- Seals the lid of a small electronics box that hangs lid-down under a robot's forearm.
- Datum: the box's centre; x along the box, y across.
- Rim: outside 170 × 106. The long sides have lips 17 wide; the two ends offer only the edge of a 3 mm plate.
- Lid screws at x −65, 0 and 65, y ±42.5, each with a spacer 7 mm in diameter and 2 mm high between rim and lid.
- The circuit board, 150 × 70, must come out without taking the seal off.
- Rain, spray from the tracks, vibration.
- 25 a year.

The hard places are the ends, where the seal has just 3 mm of metal to sit on. A cord could roll off there. A flat ring can't, because the long sides hold it in place.

So I cut one closed ring from 3 mm closed-cell foam. The spacers stop the lid at 2 mm, which squeezes it by a third. At the ends the band is 5.5 mm wide and hangs 2.5 mm inward past the plate, so it still covers the edge if it is stuck on a little crooked.

On the long sides it covers the whole lip and 1 mm more. The window is 159 × 70. The board has nothing to spare across it, so its long edges brush the soft foam on the way out.

Holes of 7.2 mm locate the spacers. Ring and spacers are both glued to the rim, or they would drop out when the lid is opened from below.

The part in OpenSCAD (millimetres):

```openscad
// Forearm box gasket.

$fn = 96;

GASKET_T = 3;
BOX_LIP = 17;
BOX_SCREW = 10.5;
LID_SPACER_D = 7;
FORE_BOX = [170, 106, 52];
FORE_LID_SCREWS = [-65, 0, 65];

size = FORE_BOX;
screws = FORE_LID_SCREWS;

// A rectangle with round corners.
module pad(width, height, r) {
    offset(r = r)
        square([width - 2 * r, height - 2 * r], center = true);
}

module lid_screws(size, places) {
    for (x = places, s = [-1, 1])
        translate([x, s * (size[1] / 2 - BOX_SCREW)])
            children();
}

linear_extrude(GASKET_T)
    difference() {
        pad(size[0], size[1], 2);
        pad(size[0] - 2 * 5.5, size[1] - 2 * (BOX_LIP + 1), 4);
        lid_screws(size, screws)
            circle(d = LID_SPACER_D + 0.2);
    }
```
